Design the back and sides of a 2,996 mm length of plug-in busbar trunking, which also serve as its beam and earth conductor; we need 20,000 a year from a line that takes coil up to 0.8 mm and has no seam welder. Hung on edge in brackets up to 2 m apart, made for a 92 × 27.5 mm section, it may sag 3 mm under 8 kg plus a 3 kg tap-off box every 500 mm; the boxes hook on its front edges, and 8 mm behind these it holds a 0.6 mm steel front plate, 90.8 mm over its 7.1 mm flanges. From the joint end and centreline, the back takes M6 screws at 76 and 2,920, ±34.5 mm, which clamp its outside on 14 mm pads that carry the earth across each joint; 3 mm rivets at 48, ±34.5 mm; 3 mm pins at 48, ±15 mm; 5 mm locating pins at 2,973.2, +37 mm and 2,979.8, −37 mm; and earth-jaw rivets at 121.85 and 133.85, +39.9 mm, repeated six times at 500 mm.

The coil line and the missing welder point to one rolled section that closes itself. I use 0.6 mm galvanised steel, punched flat, rolled, painted outside and then hemmed over the front plate's flanges. The four M6 holes are masked to 16 mm across before painting, so that the 14 mm earthing pads meet bare zinc; paint there could leave the length unearthed.

Back and sides give about 104,000 mm⁴ on edge. The load is 0.085 N/mm, so a 2 m span sags 5 × 0.085 × 2,000⁴ / (384 × 205,000 × 104,000) = 0.8 mm.

Each hem folds three layers into a lip 1.8 mm thick and 8 mm high, which the boxes hook on. It stops 0.6 mm ahead of the plate's face, where the flange's bend begins; a longer hem would ride up on that bend. A 0.7 mm step in each side cradles the plate from behind, so the hems can be pressed against something.

The locating slots are 5.4 mm wide, which leaves a 5 mm pin 0.2 mm each side. Both ends are slotted alike. The 3 mm pins only pass through, in 3.6 mm holes.

The part in CadQuery (millimetres):

```python
"""Back channel, drawn with its hems shut; they stand open until the front plate lies in it.

X runs along it from the middle of its length, with the joint end at -1498; Y is measured from the centreline, and Z forward from the front plate's face.
BOLT_X, SLOT_X, PLATE_RIVET_X and FIRST_OUTLET count from the middle of a joint, 2 mm beyond the channel's end.
"""

from math import radians, tan
import cadquery as cq

LENGTH = 3000
END_GAP = 2  # from the middle of a joint to each casing
OUTLETS, OUTLET_PITCH, FIRST_OUTLET = 6, 500, 148
POLES, POLE_PITCH = 4, 15
BOLT_X, BOLT_Y, BOLT_HOLE = 78, 34.5, 7.2
CASING_W, CASING_D, LIP_H = 92, 27.5, 8
SHEET, BACK_R, STEP, STEP_ANGLE = 0.6, 1.2, 0.7, 30  # the front plate sits on a step in the channel's sides, which lean out again toward the back
HEM_L = 6.5  # the hems are pressed flat on the front plate's flanges, down to their bends
WINDOW_R = 1
SLOT_X, SLOT_Y, SLOT_L, SLOT_W = 21.5, 37, 12, 5.4  # in the back, for the joint's locating pins
RIVET_HOLE = 3.1
EARTH_RIVET_XS, EARTH_RIVET_Y = (-6, 6), 39.9
ANCHOR_PASS = 3.6
GUIDE_END = -22
GUIDE_L = 7.7
PLATE_RIVET_X = 50
CASING_L = LENGTH - 2 * END_GAP
BACK_Z = LIP_H - CASING_D
FLANGE_H = LIP_H - 1.5 * SHEET
STEP_Z = SHEET - 2.5 * SHEET * tan(radians(STEP_ANGLE / 2))
STEP_FOOT = STEP_Z - STEP / tan(radians(STEP_ANGLE))
OUTLET_XS = [FIRST_OUTLET + k * OUTLET_PITCH for k in range(OUTLETS)]
POLE_YS = [((POLES - 1) / 2 - k) * POLE_PITCH for k in range(POLES)]
BUS_YS = [y - POLE_PITCH / 2 for y in POLE_YS[:-1]]
GUIDE_X = GUIDE_END + GUIDE_L / 2
EARTH_RIVETS = [(x + GUIDE_X + u, EARTH_RIVET_Y) for x in OUTLET_XS for u in EARTH_RIVET_XS]
PLATE_RIVETS = [(PLATE_RIVET_X, y) for y in (BOLT_Y, -BOLT_Y)]
ANCHORS = [(PLATE_RIVET_X, y) for y in (BUS_YS[0], BUS_YS[-1])]


def channel_points(top):
    """Right half of the back channel's middle line, from the middle of the back up to that height."""
    lip, back = (CASING_W - SHEET) / 2, BACK_Z + SHEET / 2
    return [(0, back), (lip, back), (lip - STEP, STEP_FOOT), (lip, STEP_Z), (lip, top)]


def bend_ends(points, radii, offset):
    """Start and end of each bend in a line, moved to the line's left by the offset."""
    ends = []
    for a, p, b, r in zip(points, points[1:], points[2:], radii):
        a, p, b = cq.Vector(*a), cq.Vector(*p), cq.Vector(*b)
        u, v = (p - a).normalized(), (b - p).normalized()
        t = r * tan(u.getAngle(v) / 2)
        for q, d in ((p - u * t, u), (p + v * t, v)):
            ends.append((q.x - d.y * offset, q.y + d.x * offset))
    return ends


line = channel_points(FLANGE_H)
radii = [BACK_R - SHEET / 2, 1.5 * SHEET, 2.5 * SHEET]
outside = bend_ends(line, radii, -SHEET / 2)
inside = bend_ends(line, radii, SHEET / 2)[::-1]
lip = line[-1][0]

profile = cq.Workplane("YZ").moveTo(0, BACK_Z)
for start, end in zip(outside[::2], outside[1::2]):
    profile = profile.lineTo(*start).tangentArcPoint(end, relative=False)
# the hem, folded inward
profile = (
    profile.lineTo(lip + SHEET / 2, FLANGE_H)
    .tangentArcPoint((lip - 2.5 * SHEET, FLANGE_H), relative=False)
    .lineTo(lip - 2.5 * SHEET, FLANGE_H - HEM_L)
    .lineTo(lip - 1.5 * SHEET, FLANGE_H - HEM_L)
    .lineTo(lip - 1.5 * SHEET, FLANGE_H)
    .tangentArcPoint((lip - SHEET / 2, FLANGE_H), relative=False)
)
for start, end in zip(inside[::2], inside[1::2]):
    profile = profile.lineTo(*start).tangentArcPoint(end, relative=False)

channel = (
    profile.lineTo(0, BACK_Z + SHEET)
    .close()
    .extrude(CASING_L / 2, both=True)
    .mirror("XZ", union=True)
)

slots = (
    cq.Workplane("XY", origin=(0, 0, BACK_Z))
    .rarray(LENGTH - 2 * SLOT_X, 2 * SLOT_Y, 2, 2)
    .rect(SLOT_L, SLOT_W)
    .extrude(SHEET)
    .edges("|Z")
    .fillet(WINDOW_R)
)
holes = (
    cq.Workplane("XY", origin=(0, 0, BACK_Z))
    .rarray(LENGTH - 2 * BOLT_X, 2 * BOLT_Y, 2, 2)  # bolt holes
    .circle(BOLT_HOLE / 2)
    .pushPoints([(x - LENGTH / 2, y) for x, y in EARTH_RIVETS + PLATE_RIVETS])  # solid rivets swell in these and shut them
    .circle(RIVET_HOLE / 2)
    .pushPoints([(x - LENGTH / 2, y) for x, y in ANCHORS])  # the 3 mm pins pass through these
    .circle(ANCHOR_PASS / 2)
    .extrude(SHEET)
)

result = channel.cut(slots).cut(holes)
```
